Two drives in an outdoor robot arm each need a part that holds an 85 mm stator, the rotor's rear bearing and the brake, all centred in a 110 mm H6 housing bore. Measured back from the motor's front plate, the stator stack runs from 7 to 24 mm with windings 4 mm beyond each end, the 25 × 37 × 7 mm bearing and a 1 mm wave spring from 29 to 37 mm, and the brake sits at 38 mm on three M3 studs on a 58 mm circle; eight M5 screws on 100 mm run from the front plate into the housing's web, which is bored 92 mm, and a bearing retainer 88.5 mm across and 1.5 mm thick lies against the plate. Torque reaches 3 N m, three 2.4 mm leads must get out from the rear windings, the space is sealed from rain, and 120 are needed a year.

Stator, bearing and brake must share one axis, so one turned piece of 6061 carries them all. A 4 mm flange, h6 on 110 mm, centres it and is clamped between plate and web. Behind it the body is 91 mm across, which leaves 0.5 mm all round in the web and a 3 mm wall over the stator.

The stator is bonded against a shoulder 24 mm deep. The bond sees 3,000 N mm / (42.5 mm × 4,540 mm²) = 0.02 MPa, so it needs no key. The 9 mm floor holds the bearing in a bore 0.02 mm over size, because the wave spring has to push the ring along; a 1 mm lip backs the spring. Three M3 threads in the floor take the brake's studs.

An 89 mm recess, 1.5 mm deep, takes the retainer. The leads leave by one 9 mm radial hole level with the rear windings, with room for a rubber sleeve.

The model, in CadQuery:

```python
"""Motor cup size 25. Z runs back toward the brake, and is 69 where the cup's flange meets the motor's front plate."""

import cadquery as cq

BORE = 110
ROLLER_Z, ROLLER_W = 7, 13
CUP_L = 37
STATOR, STACK, WINDING, WINDING_GAP = 85, 17, 4, 3
MOUNT_CIRCLE, MOUNT_START = 100, 22.5
ADAPTER_T = 3
PLATE_T = 8
RETAINER_T = 1.5
CUP_WALL = 3
CUP_FLANGE = 4
CUP_FLOOR = 9
MOUNT_SCREWS = 8
SHAFT_BEARING = (25, 37, 7)
FLOATING_BORE = SHAFT_BEARING[1] + 0.02
WINDING_HOLE = 9
BOARD_CIRCLE = 58
M3_PITCH = 0.5
M5_CLEARANCE = 5.5
EDGE = 0.5  # lead-in chamfer on the square outside corners

# Along the axis: flexspline's boss, motor's front plate, motor cup's floor and brake
boss_z = ROLLER_Z + ROLLER_W + ADAPTER_T
plate_z = boss_z + CUP_L + 1
floor = plate_z + PLATE_T + WINDING_GAP + STACK + 2 * WINDING + 1
end = floor + CUP_FLOOR

z = plate_z + PLATE_T
shoulder = z + WINDING_GAP + WINDING + STACK
stator_r = STATOR / 2
outside_r = stator_r + CUP_WALL
flange_r = BORE / 2
bearing_r = FLOATING_BORE / 2
stop_r = stator_r - 1.5

cup = (
    cq.Workplane("XZ")
    .polyline([
        (stator_r, z + RETAINER_T + EDGE),
        (stator_r + EDGE, z + RETAINER_T),
        (stator_r + 2, z + RETAINER_T),
        (stator_r + 2, z + EDGE),
        (stator_r + 2 + EDGE, z),
        (flange_r - EDGE, z),
        (flange_r, z + EDGE),
        (flange_r, z + CUP_FLANGE - EDGE),
        (flange_r - EDGE, z + CUP_FLANGE),
        (outside_r, z + CUP_FLANGE),
        (outside_r, end - EDGE),
        (outside_r - EDGE, end),
        (16.5, end),
        (16.5, end - 1),
        (bearing_r, end - 1),
        (bearing_r, floor + EDGE),
        (bearing_r + EDGE, floor),
        (stop_r, floor),
        (stop_r, shoulder + EDGE),
        (stop_r + EDGE, shoulder),
        (stator_r, shoulder),
    ])
    .close()
    .revolve(360, (0, 0, 0), (0, 1, 0))
)

mount_holes = (
    cq.Workplane("XY", origin=(0, 0, z))
    .polarArray(MOUNT_CIRCLE / 2, MOUNT_START, 360, MOUNT_SCREWS)
    .circle(M5_CLEARANCE / 2)
    .extrude(CUP_FLANGE)
)

board_screws = cq.Workplane("XY", origin=(0, 0, end)).polarArray(BOARD_CIRCLE / 2, 60, 360, 3)
board_threads = board_screws.circle(3 / 2).extrude(-6)
board_pilots = (
    cq.Workplane("XY", origin=(0, 0, end))
    .polarArray(BOARD_CIRCLE / 2, 60, 360, 3)
    .circle((3 - M3_PITCH) / 2)
    .extrude(-(6 + 2.5 * M3_PITCH))
)

lead_hole = (
    cq.Workplane("XY", origin=(0, 0, shoulder + WINDING_HOLE / 2 + 0.2))
    .polyline([
        (0, outside_r),
        (WINDING_HOLE / 2, outside_r),
        (WINDING_HOLE / 2, outside_r - 8),
        (0, outside_r - 8 - 0.3 * WINDING_HOLE),  # the drill's point
    ])
    .close()
    .revolve(360, (0, 0, 0), (0, 1, 0))
)

result = cup.cut(mount_holes).cut(board_threads).cut(board_pilots).cut(lead_hole)
```
